A 355 g battery sits in the foam body of our model plane, and it needs a hard floor to be strapped to. Yearly need: 5,000.

Distances are aft from the nose. The bay's floor is 62 mm wide at 100 mm, widens to 82 mm at 140 mm and keeps that width. A well, open at the top, runs down its middle; from 128 mm back it is 54 mm wide at the bay's floor. The radio stands in the well from 246 mm back, and its plugs must stay within reach from above.

The pack is 140 × 44 × 26 mm, centred at 154 mm, and can be set up to 30 mm further aft to trim the plane. It is held by two pieces of hook-and-loop tape, 54 × 25 mm, at 128 and 183 mm, and by a 20 mm strap at 154 mm that goes round pack and tray. Air should get past: it comes in from both sides through a duct cut across the bay's floor from 133 to 175 mm. Load: 3 g.

The tray has to bridge a 54 mm well and be glued to the foam on both sides. I cut it by laser from 3 mm plywood, which is stiff for its weight and takes adhesive tape well.

It runs from 100 to 246 mm and stops where the radio begins. Its rear part is 78 mm wide, so 12 mm rests on the floor at each side of the well. The front part follows the narrowing bay, from 70 down to 56 mm.

Between them, from 134 to 174 mm, is a waist 44 mm wide, the same as the pack. The strap runs straight down past both, and air passes beside it. This waist hangs free over the well. If the pack's 10.4 N at 3 g bore on its middle alone, over about 43 mm, the stress would be about 2 MPa, which is very little.

A window of 22 × 44 mm lies in the rear part. Corners are rounded.

CAD program (CadQuery, mm):

```python
"""Battery tray."""

import cadquery as cq

PLY = 3
TRAY = [(-100, 28), (-130, 35), (-134, 22), (-174, 22), (-180, 39), (-246, 39)]  # it leaves the radio free; its waist takes the strap and lets the air by
TRAY_WINDOW_X, TRAY_WINDOW = -227, (22, 44)


def both_sides(half):
    return half + [(x, -y) for x, y in reversed(half)]


tray = cq.Workplane("XY").polyline(both_sides(TRAY)).close().extrude(PLY).edges("|Z").fillet(4)
window = (
    cq.Workplane("XY")
    .center(TRAY_WINDOW_X, 0)
    .rect(*TRAY_WINDOW)
    .extrude(PLY)
    .edges("|Z")
    .fillet(6)
)

result = tray.cut(window)
```
